Each robot has two catheter drives, and this is the base that everything in a drive is fixed to. One drive turns a sheath, the other a catheter, with gear pedestals in different places. Positions are from the front end, then from the centreline.

- Below: a 300 mm profile rail from the front end, M3 every 40 mm from 10 mm; two M3 buffers (5.5 and 294.5; -12); two M3 limit sensors (21 and 279; -25).
- Above: pedestals on M4 screws from below, at 56 and 290 (sheath) or 46 and 160 (catheter), ±17.5; a circuit board on six M3 posts (173, 213, 253; ±19); cover screws M3 (40 and 266; ±32).
- Ends: a screw bearing under the front, on two M3 screws from above (4.5; 26 and 42); a plate across the rear at 332, on M4 screws at -30 and 5.
- Cables pass from below to above.
- Feed force: 120 N, 69 mm above mid-thickness.
- Width available: 105 mm. 80 a year.

The two drives differ only in where their pedestals stand, so I drill one plate for both. The nearest screws of the two patterns are 10 mm apart and their 8 mm counterbores still leave 2 mm between them. One part at 80 a year is simpler to make and stock than two at 40.

It is 6061 plate, 332 x 92 x 8 mm, milled on both sides. The thickness follows from the screws: the M4 heads sink 4.5 mm and keep 3.5 mm beneath them, and the M4 threads in the rear edge have 2 mm of metal above and below.

Cables come up through a 24 x 14 mm port and two 8 mm holes for the sensor leads. A long slot lies on the other side. Where slot and port stand side by side, 62 mm of width is left. The feed's moment, 120 N x 69 mm = 8.3 N m, over 62 x 8² / 6 = 661 mm³ gives 13 MPa, without counting the steel rail.

The part in build123d (millimetres):

```python
"""Bed. Drilled for the pedestals of both drives.
x runs rearward, with x = 0 at 330 from the front end; z = 0 is the catheter's axis, 65 above the top face."""

from math import acos, radians, sin, tan
from build123d import *

PITCH = {3: 0.5, 4: 0.7, 5: 0.8, 6: 1, 8: 1.25, 10: 1.5, 16: 2}
CLEAR = {3: 3.4, 4: 4.5, 6: 6.6, 8: 9, 10: 11}
SPOT = {3: 6, 4: 8, 6: 11, 8: 14}  # counterbores
RAIL_PITCH = 40
RAIL_END = 10
BLOCK_L = 59
SADDLE_ENDS = (-290, -70)
RINGS = (((-253, -1), (-19, -1)), ((-305, 1), (-191, 1)))  # the two gear pedestals of each drive, the sheath's first: place, and the side on which the screws stand (-1 is toward the front)
BED_X, BED_HALF, BED_Z = (-330, 2), 46, (-73, -65)
BED_RAIL_L = 300
FEED_Y = 34
END_SCREWS = (-30, 5)
SUPPORT_SCREWS = [(BED_X[0] + 4.5, FEED_Y + y) for y in (-8, 8)]
BUFFER_D, BUFFER_Y, OVERRUN = 8, -12, 1  # the block meets a buffer so far beyond each end of the stroke
SADDLE_STOPS = (SADDLE_ENDS[0] - OVERRUN, SADDLE_ENDS[1] + OVERRUN)
BUFFER_X = (SADDLE_STOPS[0] - (BLOCK_L + BUFFER_D) / 2, SADDLE_STOPS[1] + (BLOCK_L + BUFFER_D) / 2)
FLAG_HALF = 19
FLAG_Y = (-20, -17)
SENSOR_HALF, SENSOR_GAP, SENSOR_PORTS = 4, 1, (-304, -44)
SENSORS = [(x + way * FLAG_HALF, FLAG_Y[0] - SENSOR_GAP - SENSOR_HALF) for x, way in zip(SADDLE_ENDS, (-1, 1))]
LEG_X = 21
LEG_SCREW_Y = 17.5
DRIVE_BOARD_AT = (-117, 0)
DRIVE_BOARD_HOLES = [(x, y) for x in (-40, 0, 40) for y in (-19, 19)]
BED_PORT = (-212, -36)
DECK_SCREWS = [(x, y) for x in (-290, -64) for y in (-32, 32)]
X = Vector(1, 0, 0)
Z = Vector(0, 0, 1)
HOLES = []  # the hole table of the piece last built, for the machines


def point(axis, at, u, v):
    """Sketch coordinates are (y, z) across X, (x, z) across Y and (x, y) across Z."""
    return Vector(*{"X": (at, u, v), "Y": (u, at, v), "Z": (u, v, at)}[axis])


def sketch(axis, at, corners):
    """A face through corners; a third number rounds that corner."""
    spots, legs = [point(axis, at, *c[:2]) for c in corners], []
    for k, corner in enumerate(corners):
        here, r = spots[k], corner[2] if len(corner) > 2 else 0
        if not r:
            legs.append((here, None, here))
            continue
        back, on = (spots[k - 1] - here).normalized(), (spots[(k + 1) % len(spots)] - here).normalized()
        half = acos(back.dot(on)) / 2
        legs.append((here + back * (r / tan(half)), here + (back + on).normalized() * (r / sin(half) - r), here + on * (r / tan(half))))
    edges = []
    for (start, middle, end), following in zip(legs, legs[1:] + legs[:1]):
        if middle is not None:
            edges.append(Edge.make_three_point_arc(start, middle, end))
        if (following[0] - end).length > 1e-5:
            edges.append(Edge.make_line(end, following[0]))
    return Face(Wire(edges))


def box(u0, u1, v0, v1, r=0):
    return [(u0, v0, r), (u1, v0, r), (u1, v1, r), (u0, v1, r)]


def pad(axis, start, end, corners, mode=Mode.ADD):
    extrude(sketch(axis, start, corners), end - start, dir=point(axis, 1, 0, 0), mode=mode)


def pocket(axis, start, end, corners):
    pad(axis, start, end, corners, Mode.SUBTRACT)


def holes(kind, d, spots, way, depth, through=False, spot=0):
    """Holes that enter at spots and run along way: drill, clear (for a screw of size d, with a counterbore spot deep), tap, ream or bore."""
    r, mouth = (CLEAR[d] if kind == "clear" else d) / 2, {"ream": 0.3, "bore": 0.5}.get(kind, 0)
    if spot:
        profile = [(0, 0), (SPOT[d] / 2, 0), (SPOT[d] / 2, spot), (r, spot)]
    else:
        profile = [(0, 0), (r + mouth, 0), (r, mouth)] if mouth else [(0, 0), (r, 0)]
    core, below = {"tap": ((d - PITCH.get(d, 0)) / 2, 3 * PITCH.get(d, 0)), "ream": (r - 0.1, 1)}.get(kind, (r, 0))
    profile.append((r, depth))
    if through or kind == "bore":
        profile.append((0, depth))
    else:
        profile += [(core, depth), (core, depth + below)] * bool(below) + [(0, depth + below + core * tan(radians(20)))]
    tool = Solid.revolve(sketch("Y", 0, profile), 360, Axis.Z)
    add([Plane(at, z_dir=way).location * tool for at in spots], mode=Mode.SUBTRACT)
    HOLES.extend(dict(kind=kind, size=d, d=2 * r, at=tuple(Vector(at)), way=tuple(way), depth=depth, through=through, below=below, mouth=mouth, spot=(SPOT[d], spot) if spot else None) for at in spots)


def rail_holes(length):
    return range(RAIL_END, length, RAIL_PITCH)


def leg_screws(x, side):
    return [(x + side * LEG_X, y) for y in (-LEG_SCREW_Y, LEG_SCREW_Y)]


BED_STANDOFFS = [(DRIVE_BOARD_AT[0] + x, DRIVE_BOARD_AT[1] + y) for x, y in DRIVE_BOARD_HOLES]

(low, top), t = BED_Z, BED_Z[1] - BED_Z[0]
with BuildPart() as part:
    pad("Z", low, top, box(*BED_X, -BED_HALF, BED_HALF, 2))
    pocket("Z", low, top, box(-262, -88, 23, 39, 8))
    pocket("Z", low, top, box(BED_PORT[0] - 14, BED_PORT[0] + 10, BED_PORT[1] - 7, BED_PORT[1] + 7, 7))
    tapped = [(BED_X[0] + x, 0) for x in rail_holes(BED_RAIL_L)] + [(x, BUFFER_Y) for x in BUFFER_X] + SENSORS + DECK_SCREWS + BED_STANDOFFS
    holes("tap", 3, [(x, y, low) for x, y in tapped], Z, t, through=True)
    holes("clear", 4, [(x, y, low) for drive in RINGS for ring in drive for x, y in leg_screws(*ring)], Z, t, through=True, spot=4.5)
    holes("clear", 3, [(x, y, top) for x, y in SUPPORT_SCREWS], -Z, t, through=True, spot=3.5)
    holes("drill", 8, [(x, BED_PORT[1], low) for x in SENSOR_PORTS], Z, t, through=True)  # sensor leads
    holes("tap", 4, [(BED_X[1], y, low + t / 2) for y in END_SCREWS], -X, 13)

result = part.part
```
